- Separates three live phase bars from the thirty branch bars that cross in front of them, at 415 V.
- Datum: centre of the busbar run, x right, y up.
- Phase bars: 20 wide, at x = -35, 0 and 35, along a run of 540. The part lies on their front faces.
- Branch bars: 12 wide, one every 18 from y = 261 down to -261, 8 in front of the phase bars. In turn each dips to the left, middle and right phase bar. A dip has a flat 14 long and rises at 45 degrees on both sides.
- Moulded bosses, 8 in diameter, at x = ±56, five a side.
- Ribs of the housing's cover hold the part down; they leave 1 mm above the phase bars.
- Warm from the bars; it must not feed a flame.
- One per board, 3,000 a year.

A flat sheet with holes is enough, so I cut it with a steel-rule die from 1 mm flame-retardant polycarbonate. That fills the space under the ribs, and no fixings are needed.

One sheet covers the whole 540 mm, so the joints between housings are covered too. It is 102 wide: 6 mm past the outer phase bars, and 1 mm clear of the bosses, which also locate it sideways. Lengthwise the dips locate it, by the sides of their windows.

Each dip gets a window of 19 x 13. At the sheet's front face the sloping branch bar is 16 across, which leaves 1.5 mm at each end and 0.5 mm at each side. The first and last windows would leave thin strips at the sheet's ends, so they are cut open. The 8 mm of air already insulates. The sheet stops a bent bar or a stray strand from bridging it.

CAD program (CadQuery, mm):

```python
"""Insulating plate."""

import cadquery as cq

PITCH, MODULES, WAYS = 18, 5, 6  # pole pitch; modules, and branch bars in each
MODULE_L = WAYS * PITCH
BUS_L = MODULES * MODULE_L
PHASE_PITCH = 35
BAR_W = 20
PHASES = (-PHASE_PITCH, 0, PHASE_PITCH)
BRANCH_W = 12
PLATE_W = 102
PLATE_T = 1
WAY_AT = [(BUS_L - PITCH) / 2 - k * PITCH for k in range(MODULES * WAYS)]  # from the top: L1, L2, L3, L1 ...

windows = (
    cq.Workplane("XY")
    .pushPoints([(PHASES[k % 3], y) for k, y in enumerate(WAY_AT)])
    .rect(BAR_W - 1, BRANCH_W + 1)
    .extrude(PLATE_T)
    .edges("|Z")
    .fillet(1)
)

# the end windows are open
open_ends = (
    cq.Workplane("XY")
    .pushPoints([(PHASES[0], BUS_L / 2), (PHASES[2], -BUS_L / 2)])
    .rect(BAR_W - 1, PITCH)
    .extrude(PLATE_T)
)

plate = (
    cq.Workplane("XY")
    .rect(PLATE_W, BUS_L)
    .extrude(PLATE_T)
    .edges("|Z")
    .fillet(2)
    .cut(windows)
    .cut(open_ends)
)

result = plate
```
